Left half of a weatherproof drive body, IP66. Datum: tilt axis at the centre frame's left face; x outward, y forward, z up.

- Frame: radius 81, on a box 122 wide down to z -92; M4 screws through it at (y, z) = (±35.5, 65), (±73, 13), (±53.5, -84.5); 6 mm hollow dowels stand 5 proud at (35.5, 65) and (-53.5, -84.5); gasket 1.5, squeezed to 1.15.
- Tilt shaft: 6004 bearing (42 x 12) from x 24, a 2 mm wave washer, a 20 x 35 x 5 seal. About 200 N radial, 200 N axial.
- Arm on the shaft: from x 46, radius 31, swings ±48°. Above it, a channel's legs swing at x 45.
- Pan housing: out to x 35, underside at z -86, with a 50 mm neck and O-ring below, centred on x -5, y 0.
- Circuit board, 77 x 23, centred at z -57, parts out to x 52; must come out sideways.
- Fixed base below z -94.
- 50 a year.

A deep, thin-walled half drum with a side bay would be mostly chips if milled, and 50 a year doesn't pay for a die. I sand cast it in A356 with a core: 4 mm walls, 1.5° draft and 1.5 mm of stock where it is machined.

The drum ends at x 43, 2 mm inside the channel's legs. Apart from the seal boss, only the bay goes further, to x 54, to house the board's parts, and it is notched round the arm with at least 2 mm to spare. An 82 mm wide window lets the board out; a flat cover closes it over a foam gasket in a rebate.

Bearing and seal bores are cut from the inside on one axis. The 42 mm seat is a sliding fit and 14 deep, so the washer can push the bearing. The rim stands on pads round the six screws, metal to metal, and the gasket lies in a 1.15 mm rebate between them. The room for the pan housing is milled 0.3 mm clear at its side and 0.2 mm below it, so the frame alone places the shell.

The model, in build123d:

```python
"""Left shell. The origin is the brief's datum, but here X points forward, Y up and Z outward.

Heights such as TILT_Z and FLOOR_Z count from the base's underside; BAY_X and its like count from the frame's middle.
"""

import functools
import math
from build123d import *

LEAD_IN = 0.5  # chamfer at the bearing seat
SEAM_GAP = 1.15
PITCH = {2: 0.4, 3: 0.5, 4: 0.7, 5: 0.8, 6: 1}  # metric coarse threads
CLEAR = {2: 2.4, 3: 3.4, 4: 4.5, 5: 5.5, 6: 6.6}  # clearance holes
TILT_Z = 117  # the tilt axis crosses the pan axis here
TILT_STOP = 48
TILT_BEARING = (20, 42, 12)
TILT_SEAL = (20, 35, 5)
FLOOR_Z = 31
DECK_W = 80
NECK_D = 50
SHELL_NECK_D = NECK_D + 0.1  # the shells meet only its O-ring
SIDE_SCREWS = [(-30, 42), (11, 42)]
DRUM_R, BODY_HALF, BODY_EDGE = 81, 48, 5
BOX_HALF, BODY_Z, BOX_CORNER = 61, 25, 8
FRAME_T = 10
RIM_X, RIM_PAD_R = FRAME_T / 2, 3.8  # the shells meet the frame on a pad round each screw; the gaskets lie in the rebate between
SHELL_H = BODY_HALF - RIM_X
WALL, DRAFT, STOCK = 4, 1.5, 1.5  # cast wall, draft and machining stock
BAY_X, BAY_TOP, BAY_EDGE, BAY_NOTCH = 59, 109, 4, 33
COVER_SCREWS = [(s * 49, z - TILT_Z) for s in (-1, 1) for z in (51, 97)]
WINDOW_HALF, WINDOW_Z, WINDOW_NOTCH = 41, (48, 82), 45  # behind the cover
COVER_REBATE = (4.5, 1.3)
SHELL_SCREWS = [(s * y, z) for s in (-1, 1) for y, z in ((35.5, 65), (73, 13), (53.5, -84.5))]  # from the tilt axis
SLEEVES = [SHELL_SCREWS[0], SHELL_SCREWS[5]]
SLEEVE_D = 6
SLEEVE_DEPTH = 6
SHELL_BOSS_R, SHELL_SCREW_X, SHELL_SCREW_BORE = 6, 42, 7.5
FLOOR_LAND, LAND_Z, LAND_PLAY = (47, 6.5), FLOOR_Z - 0.2, 0.3  # milled room for the pan housing: half width, corner; its floor; play on the left
SIDE_BOSS_R = 7
SIDE_SPOT = (12, STOCK)
BODY_VENT, VENT_BOSS, VENT_SPOT = (36, -35), (12, 39), (21, STOCK)  # M12 membrane vent in the right shell: place; radius and inner face of its boss; spot face
TILT_BEARING_X, TILT_BOSS_R, SEAL_BOSS_X, SEAL_BOSS_R, SEAL_LIP, SEAL_LIP_D = 29, 24.5, 50, 22, 1.5, 22
TILT_SEAT = TILT_BEARING[1] + 0.01
WAVE_GAP = 2
DOWN = (Align.CENTER, Align.CENTER, Align.MAX)


def polar(r, angle):
    return r * math.cos(math.radians(angle)), r * math.sin(math.radians(angle))


def mirrored(half):
    """The whole outline from its right half, which runs upward."""
    return [*half, *[(-x, y) for x, y in reversed(half)]]


def level(z, down=False):
    """A face at height z that looks up, or down."""
    return Location((0, 0, z), (0, 180 * down, 0))


def facing(origin, normal):
    return Location(Plane(origin, z_dir=normal))


def spots(points, z, down=False):
    return Locations(*[Pos(x, y) * level(z, down) for x, y in points])


def bore(d, depth):
    Cylinder(d / 2, depth, align=DOWN, mode=Mode.SUBTRACT)


def sunk(d, depth, mouth):
    """A hole with a 90 degree countersink."""
    bore(d, depth)
    Cone(d / 2, mouth / 2, (mouth - d) / 2, align=DOWN, mode=Mode.SUBTRACT)


def seat(d, depth):
    sunk(d, depth, d + 2 * LEAD_IN)


def tap_drill_depth(m, depth):
    return depth + 1.6 * PITCH[m]


def tapped(m, depth):
    """A blind thread with its tap drill."""
    bore(m, depth)
    bore(m - PITCH[m], tap_drill_depth(m, depth))


def near(vertices, points, within=0.6):
    return [v for v in vertices if any(math.hypot(v.X - x, v.Y - y) < within for x, y in points)]


def corners(face, inner):
    """The sharp corners of a face: those that point into it (inner), or out of it."""
    found = []
    for vertex in face.vertices():
        at = Vector(vertex)
        ways = [e.tangent_at(0) if (e.position_at(0) - at).length < 1e-4 else -e.tangent_at(1) for e in face.edges() if not e.is_closed and any((Vector(v) - at).length < 1e-4 for v in e.vertices())]
        if len(ways) == 2 and (middle := ways[0] + ways[1]).length > 0.05 and face.is_inside(at + middle.normalized() * 0.05) != inner:
            found.append(vertex)
    return found


def turned(profile):
    """A solid of revolution from (diameter, z) corners."""
    with BuildPart() as body:
        with BuildSketch(Plane.XZ):
            Polygon(*[(d / 2, z) for d, z in profile], align=None)
        revolve(axis=Axis.Z)
    return body.part


def body_outline(inset=0, floor=None):
    """The drum on its box."""
    bottom = (BODY_Z + inset if floor is None else floor) - TILT_Z
    with BuildSketch() as outline:
        Circle(DRUM_R - inset)
        with Locations((0, bottom)):
            Rectangle(2 * (BOX_HALF - inset), -bottom - 20, align=(Align.CENTER, Align.MIN))
        fillet(outline.vertices().group_by(Axis.Y)[0], BOX_CORNER - inset)
        fillet(corners(outline.face(), inner=True), BOX_CORNER + inset)
    return outline.sketch


def arm_swing(r):
    """The room that a side arm sweeps: a round bottom with flanks at the stop angle."""
    touch, (rise, run) = polar(r, -TILT_STOP), polar(100, TILT_STOP)
    with BuildSketch() as room:
        Circle(r)
        Polygon(*mirrored([touch, (touch[0] + run, touch[1] + rise)]), align=None)
    return room.sketch


def notched(half, heights, notch, corner):
    """A rounded rectangle under the tilt axis, less the swing of the arm."""
    with BuildSketch() as outline:
        with Locations((0, heights[0] - TILT_Z)):
            Rectangle(2 * half, heights[1] - heights[0], align=(Align.CENTER, Align.MIN))
        add(arm_swing(notch), mode=Mode.SUBTRACT)
        fillet(corners(outline.face(), inner=False), corner)
    return outline.sketch


def drafted(sketch, top, edge):
    """Drawn from the parting to top, with a rounded edge there."""
    with BuildPart() as form:
        extrude(Pos(0, 0, -STOCK) * sketch, amount=top + STOCK, dir=(0, 0, 1), taper=DRAFT)
        fillet(form.edges().group_by(Axis.Z)[-1], edge)
    return form.part


def cast_boss(r, start, end):
    """A boss of radius r at start that thickens toward its wall at end."""
    grown = r + abs(end - start) * math.tan(math.radians(DRAFT))
    return turned([(0, start), (2 * r, start), (2 * grown, end), (0, end)])


SIDE_BOSSES = [(y, z - TILT_Z) for y, z in SIDE_SCREWS]
DECK_SIDE = DECK_W / 2 - RIM_X


@functools.cache
def shell_skin(left):
    """The outside as poured, with stock on the rim, the seal boss and the cover's seat."""
    with BuildPart() as skin:
        add(drafted(body_outline(), SHELL_H, BODY_EDGE))
        if left:
            add(drafted(notched(BOX_HALF, (BODY_Z, BAY_TOP), BAY_NOTCH, BOX_CORNER), BAY_X - RIM_X + STOCK, BAY_EDGE))
        add(cast_boss(SEAL_BOSS_R, SEAL_BOSS_X - RIM_X + STOCK, SHELL_H - WALL))
    return skin.part


@functools.cache
def shell_room(left):
    """What the sand core leaves hollow; it keeps stock on the floor, the pads and the bearing boss."""
    inside, bay, floor, mouth = SHELL_H - WALL, BAY_X - RIM_X, FLOOR_Z + STOCK + 0.2, TILT_BEARING_X - RIM_X - STOCK
    with BuildPart() as room:
        add(drafted(body_outline(WALL, floor), inside, 3))
        if left:
            add(drafted(notched(BOX_HALF - WALL, (floor, BAY_TOP - WALL), BAY_NOTCH + WALL, BOX_CORNER - WALL), bay - WALL, 2))
            for x, y in COVER_SCREWS:
                with BuildSketch(Plane.XY.offset(bay - 10)):
                    with Locations((x + math.copysign(4, x), y + 2 * (y > -40))):
                        RectangleRounded(17, 9 + 4 * (y > -40), 4.4)
                extrude(amount=10, taper=-DRAFT, mode=Mode.SUBTRACT)
        else:
            with Locations(BODY_VENT):
                add(cast_boss(VENT_BOSS[0], VENT_BOSS[1] - RIM_X, SHELL_H), mode=Mode.SUBTRACT)
            with Locations(*SIDE_BOSSES):
                add(cast_boss(SIDE_BOSS_R, DECK_SIDE - STOCK, SHELL_H), mode=Mode.SUBTRACT)
        for x, y in SHELL_SCREWS:  # each boss runs into the wall
            with BuildSketch(Plane.XY.offset(-STOCK)):
                with Locations(Pos(x, y) * Rot(0, 0, math.degrees(math.atan2(y, x))) * Pos(SHELL_BOSS_R, 0)):
                    SlotCenterToCenter(2 * SHELL_BOSS_R, 2 * SHELL_BOSS_R)
            extrude(amount=bay, taper=-DRAFT, mode=Mode.SUBTRACT)
        with BuildSketch(Plane.XZ) as boss:
            root = (TILT_BOSS_R + 0.5, inside)
            Polygon((TILT_BEARING[1] / 2 - 2, mouth), (TILT_BOSS_R, mouth), root, (root[0] + 5, inside), (root[0] + 5, inside + 1), (TILT_SEAL[1] / 2 - 4, inside + 1), align=None)
            fillet(near(boss.vertices(), [root]), 2.5)
        revolve(axis=Axis.Z, mode=Mode.SUBTRACT)
        with Locations(facing((0, floor + 3 - TILT_Z, -RIM_X), (0, 1, 0))):  # half of the opening for the pan neck
            Cylinder(NECK_D / 2 - STOCK, 15, align=DOWN)
    return room.part


NECK_HOLE = facing((0, FLOOR_Z + 4 - TILT_Z, 0), (0, 1, 0))


def floor_land():
    with BuildSketch() as land:
        with Locations((0, LAND_Z - TILT_Z)):
            RectangleRounded(2 * FLOOR_LAND[0], 20, FLOOR_LAND[1], align=(Align.CENTER, Align.MIN))
    return land.sketch


def bay_window(margin=0):
    with BuildSketch() as window:
        add(notched(WINDOW_HALF, WINDOW_Z, WINDOW_NOTCH, 4.5))
        if margin:
            offset(amount=margin)
    return window.sketch


left = True

turn, mouth, boss = (-1 if left else 1), TILT_BEARING_X - RIM_X, SEAL_BOSS_X - RIM_X
sleeves = [(turn * x, y) for x, y in SLEEVES]
with BuildPart() as shell:
    add(shell_skin(left))
    add(shell_room(left), mode=Mode.SUBTRACT)
    split(bisect_by=Plane.XY, keep=Keep.TOP)
    with Locations(level(boss + 2 * STOCK)):
        bore(2 * SEAL_BOSS_R + 4, 2 * STOCK)
    with Locations(level(mouth)):
        bore(2 * TILT_BOSS_R + 1, mouth)
    with Locations(level(mouth, down=True)):
        seat(TILT_SEAT, TILT_BEARING[2] + WAVE_GAP * left)
        bore(TILT_SEAL[1], boss - SEAL_LIP - mouth)
        bore(SEAL_LIP_D, boss)
    extrude(floor_land(), amount=DECK_SIDE + LAND_PLAY * left, mode=Mode.SUBTRACT)
    with Locations(Pos(0, 0, -RIM_X) * NECK_HOLE):
        bore(SHELL_NECK_D, 15)
    with BuildSketch():  # rebate for the gasket
        Rectangle(4 * DRUM_R, 4 * DRUM_R)
        with Locations(*SHELL_SCREWS):
            Circle(RIM_PAD_R, mode=Mode.SUBTRACT)
    extrude(amount=SEAM_GAP, mode=Mode.SUBTRACT)
    with spots(sleeves, 0, down=True):
        bore(SLEEVE_D + 0.03, SLEEVE_DEPTH)
        bore(SLEEVE_D - 0.2, SLEEVE_DEPTH + 0.6)
    if left:
        split(bisect_by=Plane.XY.offset(BAY_X - RIM_X), keep=Keep.BOTTOM)
        for margin, depth in ((0, WALL + 1), COVER_REBATE):
            extrude(Pos(0, 0, BAY_X - RIM_X) * bay_window(margin), amount=depth, dir=(0, 0, -1), mode=Mode.SUBTRACT)
        with spots(COVER_SCREWS, BAY_X - RIM_X):
            tapped(3, 6.5)
        with spots(SHELL_SCREWS, 0, down=True):
            tapped(4, 14)
    else:
        with spots([BODY_VENT], SHELL_H):
            bore(*VENT_SPOT)
            bore(12, BODY_HALF - VENT_BOSS[1])
        with spots(SIDE_BOSSES, SHELL_H):
            bore(*SIDE_SPOT)
            bore(CLEAR[6], SHELL_H - DECK_SIDE)
        with spots(SHELL_SCREWS, SHELL_H):
            bore(SHELL_SCREW_BORE, BODY_HALF - SHELL_SCREW_X)
            bore(CLEAR[4], SHELL_H)

result = shell.part
```
